This plate joins a 2 kg servo motor to a machine and lets the belt be tightened by sliding the motor. Datum: the shaft's axis and the motor's mounting face.
- Motor: spigot 70 h7, 3 mm high; four M5 screws on a 90 mm circle, at 45° to the plate's sides, reaching 8.5 mm past the face.
- A cap, 44 mm across, stands 3.5 mm ahead of the face. The pulley, 37.5 mm across, should pass the plate, so that the motor can be changed with it on.
- The pulley's set screws lie 13 mm ahead of the face and are turned from the side.
- Machine: two M6 screws, 40 mm apart, 88 mm from the axis at mid-travel; 15 mm of travel or more toward and away from the axis.
- Loads: belt pull of 176 N along that travel, 26.5 mm ahead of the face, with 147 N along the shaft.
- Room: 115 mm from the axis toward the M6 screws, 45 mm the other way, 85 mm wide.
- Splashes; 10,000 a year.

Thickness comes first. The M5 screws reach 8.5 mm and need thread over that length, while the pulley's set screws at 13 mm must stay reachable. Nine millimetres serves both.

The worst load acts with the M6 screws at the far end of travel: 147 N x 96.5 mm plus 176 N x 22 mm, together 18.1 N m. Across the slots 61.8 mm of width remains, so the stress is 18.1 N m / 834 mm³ = 22 MPa, low for 6061-T6. The plate is sawn from flat bar and milled; bare 6061 withstands splashes.

It measures 143 x 75 mm. The slots, 23.6 x 6.6 mm, give 17 mm of travel. A 70 mm recess, 3.5 mm deep, centres the spigot and leaves 0.5 mm under it, so the motor seats on its face. The 50 mm opening clears the cap by 3 mm all round and lets the pulley through.

The part in FreeCAD (millimetres):

```python
"""Mounting plate."""

from math import sqrt
import FreeCAD as App
import Part
from FreeCAD import Vector

LEAD_IN = 0.5
BOLT_CIRCLE = 90
BOLT_AT = [(sx * BOLT_CIRCLE / sqrt(8), sy * BOLT_CIRCLE / sqrt(8)) for sx in (1, -1) for sy in (1, -1)]
SPIGOT_D = 70
SEAT_PLAY = 0.02
PLATE_L, PLATE_H, PLATE_T, PLATE_END = 143, 75, 9, 39.5
OPENING_D, TIP_SINK_D, PLATE_BREAK = 50, 5.6, 0.25
RECESS_DEPTH = 3.5  # 70 H8 for the spigot
SLOT_L, SLOT_W, SLOT_X, SLOT_PITCH = 23.6, 6.6, -88, 40  # for M6


def slot(x, y):
    """A slot along x, through the plate."""
    r = SLOT_W / 2
    c = SLOT_L / 2 - r
    wire = Part.Wire([
        Part.LineSegment(Vector(x - c, y - r, 0), Vector(x + c, y - r, 0)).toShape(),
        Part.Arc(Vector(x + c, y - r, 0), Vector(x + c + r, y, 0), Vector(x + c, y + r, 0)).toShape(),
        Part.LineSegment(Vector(x + c, y + r, 0), Vector(x - c, y + r, 0)).toShape(),
        Part.Arc(Vector(x - c, y + r, 0), Vector(x - c - r, y, 0), Vector(x - c, y - r, 0)).toShape(),
    ])
    return Part.Face(wire).extrude(Vector(0, 0, PLATE_T))


SLOTS_AT = [(SLOT_X, side * SLOT_PITCH / 2) for side in (1, -1)]

recess = (SPIGOT_D + SEAT_PLAY) / 2
plate = Part.makeBox(PLATE_L, PLATE_H, PLATE_T, Vector(PLATE_END - PLATE_L, -PLATE_H / 2, 0))
plate = plate.makeChamfer(PLATE_BREAK, [e for e in plate.Edges if e.BoundBox.ZLength < PLATE_T / 2])
plate = plate.cut(Part.makeCylinder(OPENING_D / 2, PLATE_T))
for x, y in SLOTS_AT:
    plate = plate.cut(slot(x, y))
plate = plate.cut(Part.makeCylinder(recess, RECESS_DEPTH))
plate = plate.cut(Part.makeCone(recess + LEAD_IN, recess, LEAD_IN))
for x, y in BOLT_AT:
    plate = plate.cut(Part.makeCylinder(5 / 2, PLATE_T, Vector(x, y, 0)))
    # 90 degree countersink: as deep as its radius
    plate = plate.cut(Part.makeCone(0, TIP_SINK_D / 2, TIP_SINK_D / 2, Vector(x, y, PLATE_T - TIP_SINK_D / 2)))

result = plate.removeSplitter()
Part.show(result)
```
